- Ties the top of a wafer lift to a stay on its host, and carries two sensors.
- Datum: the lift's screw axis, at the upper face of the 3 mm end plate on which this part stands. Below that plate lies a block with four M4 threads, 17 mm either side, 10 mm behind and 8 mm in front of the axis.
- Stay: meets the part 21 mm behind the axis with two M6 bolts, 28 mm either side and 9 mm up.
- Limit sensor: seated 38 mm left, on two M3 screws 11.5 mm up, 1 mm behind and 7 mm in front.
- Wafer sensor's foot: seated 38 mm right, on two M3 screws 5 and 13 mm up, 3 mm in front.
- The wafer's rim passes 44 mm in front of the axis.
- Load: 930 N upward, if the stay took all the thrust of a lift driven into its upper stop.
- Clean air; 60 a year.

Stay and sensors meet this part on three different sides, so it is a solid block, milled from 6061 and nickelled: 76 mm wide, 53 mm deep and 18 mm high. The width puts both sensor seats 38 mm from the axis.

- **Height:** the M6 threads lie midway in the 18 mm, with 6 mm of metal above and below. The same height leaves room for the two M3 threads 8 mm apart on the right.
- **Stay threads:** 10 mm deep. At worst each bolt bears 930 / 2 = 465 N across its axis, or about 23 MPa on its 20 mm² section.
- **Depth:** the rear face lies 21 mm behind the axis, where the stay is. The front stops 32 mm before it, which leaves the passing wafer 12 mm.
- **Fixing to the lift:** four M4 screws go down through block and end plate. Their heads are sunk 5 mm and do not stand out of the top.

CAD program (OpenSCAD, mm):

```openscad
// Top block. Its origin is the brief's datum; -x points up, y to the right and z to the front.

$fn = 96;

// Metric screws: [size, value]
PITCH = [[2.5, 0.45], [3, 0.5], [4, 0.7], [5, 0.8], [6, 1.0]];
CLEARANCE = [[2.5, 2.9], [3, 3.4], [4, 4.5], [5, 5.5], [6, 6.6]];
COUNTERBORE = [[2.5, 5], [3, 6], [4, 8], [5, 9.5], [6, 11]];
BLOCK_CHAMFER = 0.5;
END_PLATE_W = 76;
TOP_BLOCK_T = 18;
TOP_BLOCK_Z = [-21, 32];
TOP_SCREW_SINK = 5;
TOP_SCREWS = [for (y = [-17, 17], z = [-10, 8]) [y, z]];
STAY_SCREWS = [for (y = [-28, 28]) [-TOP_BLOCK_T / 2, y]];  // for the host's upper stay
LIMIT_SCREWS = [[-11.5, 7], [-11.5, -1]];
WEDGE_SCREWS = [for (x = [-4, 4]) [x, 3]];
WEDGE_THREADS = [for (p = WEDGE_SCREWS) [p[0] - TOP_BLOCK_T / 2, p[1]]];
eps = 0.01;

// Places at (y, z) on a face square to x; their z points out of that face.
module on_x(x, spots, way = 1) {
    for (p = spots)
        translate([x, p[0], p[1]]) rotate([0, way * 90, 0]) children();
}

module on_y(y, spots, way = 1) {
    for (p = spots)
        translate([p[0], y, p[1]]) rotate([-way * 90, 0, 0]) children();
}

module on_z(z, spots, way = 1) {
    for (p = spots)
        translate([p[0], p[1], z]) rotate([way > 0 ? 0 : 180, 0, 0]) children();
}

module hole(d, depth) {
    translate([0, 0, -depth]) cylinder(d = d, h = depth + eps);
}

// Blind thread, drilled three pitches deeper, that ends in the point of a 118 degree drill.
module tapped(m, depth) {
    pitch = lookup(m, PITCH);
    r = (m - pitch) / 2;
    drilled = depth + 3 * pitch;
    rotate_extrude()
        polygon([
            [0, eps], [m / 2, eps], [m / 2, -depth], [r, -depth],
            [r, -drilled], [0, -drilled - r / tan(59)]
        ]);
}

module counterbored(m, sink, depth) {
    hole(lookup(m, CLEARANCE), depth + eps);
    hole(lookup(m, COUNTERBORE), sink);
}

// Block with the edges of its -x face chamfered.
module block() {
    height = TOP_BLOCK_Z[1] - TOP_BLOCK_Z[0];
    c = BLOCK_CHAMFER;
    hull() {
        translate([-TOP_BLOCK_T + c, -END_PLATE_W / 2, TOP_BLOCK_Z[0]])
            cube([TOP_BLOCK_T - c, END_PLATE_W, height]);
        translate([-TOP_BLOCK_T, -END_PLATE_W / 2 + c, TOP_BLOCK_Z[0] + c])
            cube([TOP_BLOCK_T, END_PLATE_W - 2 * c, height - 2 * c]);
    }
}

difference() {
    block();
    on_x(-TOP_BLOCK_T, TOP_SCREWS, -1) counterbored(4, TOP_SCREW_SINK, TOP_BLOCK_T);
    on_z(TOP_BLOCK_Z[0], STAY_SCREWS, -1) tapped(6, 10);
    on_y(-END_PLATE_W / 2, LIMIT_SCREWS, -1) tapped(3, 7);
    on_y(END_PLATE_W / 2, WEDGE_THREADS) tapped(3, 7);
}
```
